- Lines the end of a caliper's pad window, so that a steel pad slides on something harder than aluminium. It also presses the pad outward to stop rattle.
- Datum: the flat top of the bridge, the aluminium at the window's end. An edge of R2 joins it to the flat end face.
- The face ends 47 mm down, in a heel of R2. Behind the heel the underside rises at 20 degrees.
- On top, 10 mm behind the face, is the centre of a round-bottomed notch of R5, 9 mm wide, its bottom 1.7 mm below the datum. The middle of its width is 7.5 mm from the rotor.
- The pad's edge stands 0.8 mm in front of the face. From 55.5 mm down, its corner is cut away at 45 degrees for 10.5 mm. The pad can move 0.25 mm outward before its pins stop it.
- Across its width there are 13.2 mm between the rotor and a fillet.
- The pad pushes on it with 5.4 kN in braking.
- Salt spray; no screws. 4,800 a year.

Hard stainless 301 strip, 0.5 mm thick, does both jobs: it backs onto the aluminium as a wear face, and its free end is a spring. It leaves the pad 0.3 mm of end play.

The strip hooks into the notch on top and wraps round the heel, where the rising underside holds it, so it snaps on without fasteners. The hook's tab is 8.5 mm wide to enter the 9 mm notch.

Below the heel the strip loops back and runs out as an 11.4 mm tongue under the pad's cut corner. Pushing there lifts the pad and steadies it. I estimate about 12 N, to be tested. For that the loop turns 176 degrees. At 170 the tongue would give none: its toe would only just touch the cut corner, and stand 0.2 mm clear once the pad is out against its pins. The 6 degrees more set the toe 1.3 mm nearer the pad, so that the pad bends it back 1.1 mm, at roughly 11 N/mm.

The body is 11 mm wide, which leaves room toward both rotor and fillet. Blanks are laser cut and formed on a slide. All bends have 2 mm inside radius, four times the thickness, because hard strip cracks in tight ones.

The model, in FreeCAD:

```python
"""Abutment clip. Lines one end of the window and hooks over and under the bridge; z = 0 is the middle of its width.
x = 0 is the window's end face, with the bridge on the +X side; the datum, the bridge's top, is at y = 37.
Its tongue is the pad's seat, and presses it out against the pins; it is drawn free, before the pad bends it back."""

import math

import FreeCAD as App
import Part
from FreeCAD import Vector

TOP_Y = 37
CLIP_R = 2
HEEL_Y, UNDERCUT = -10, 20  # the bridge's underside rises from its rounded heel, and the clip hooks behind it
CLIP_T = 0.5
CLIP_W = 11
CLIP_TAB_W = 8.5
CLIP_TAB, CLIP_FOOT, HOOK_L, HOOK_ANGLE = 4, 2.5, 0.8, 45  # straights between the bends
LOOP_ANGLE, TONGUE_L, TOE_ANGLE, TOE_L = 176, 11.4, 30, 1  # the sprung tongue under the pad's cut corner


def clip_path():
    """The middle of the strip, from the hook on top of the bridge to the tongue's toe.

    Gives (x, y, heading) at both tips and at the start, middle and end of each bend."""
    r = CLIP_R + CLIP_T / 2
    a = math.radians(HOOK_ANGLE)
    x = CLIP_R + CLIP_TAB + r * math.sin(a) + HOOK_L * math.cos(a)
    y = TOP_Y - CLIP_R + r * math.cos(a) - HOOK_L * math.sin(a)
    heading = math.pi - a
    path = [(x, y, heading)]
    for straight, turn in [
        (HOOK_L, HOOK_ANGLE),
        (CLIP_TAB, 90),
        (TOP_Y - CLIP_R - HEEL_Y, 90 + UNDERCUT),
        (CLIP_FOOT, -LOOP_ANGLE),
        (TONGUE_L, TOE_ANGLE),
    ]:
        x += straight * math.cos(heading)
        y += straight * math.sin(heading)
        path.append((x, y, heading))
        bend_r = math.copysign(r, turn)
        cx, cy = x - bend_r * math.sin(heading), y + bend_r * math.cos(heading)
        for _ in range(2):
            heading += math.radians(turn / 2)
            x, y = cx + bend_r * math.sin(heading), cy - bend_r * math.cos(heading)
            path.append((x, y, heading))
    path.append((x + TOE_L * math.cos(heading), y + TOE_L * math.sin(heading), heading))
    return path


def draw_side(points):
    """Straights and bends in turn, from the first point to the last."""
    edges = []
    for i in range(1, len(points) - 1, 3):
        edges.append(Part.LineSegment(points[i - 1], points[i]).toShape())
        edges.append(Part.Arc(points[i], points[i + 1], points[i + 2]).toShape())
    edges.append(Part.LineSegment(points[-2], points[-1]).toShape())
    return edges


path = clip_path()
left, right = [
    [Vector(x - d * math.sin(heading), y + d * math.cos(heading), -CLIP_W / 2) for x, y, heading in path]
    for d in (CLIP_T / 2, -CLIP_T / 2)
]
right.reverse()

outline = draw_side(left) + [Part.LineSegment(left[-1], right[0]).toShape()]
outline += draw_side(right) + [Part.LineSegment(right[-1], left[0]).toShape()]
clip = Part.Face(Part.Wire(outline)).extrude(Vector(0, 0, CLIP_W))

for side in (1, -1):
    notch_z = side * (CLIP_TAB_W + CLIP_W) / 2
    notch = Part.makeBox(10, 10, CLIP_W, Vector(CLIP_R + CLIP_TAB / 2, TOP_Y - 5, notch_z - CLIP_W / 2))
    clip = clip.cut(notch)

result = clip
Part.show(result)
```
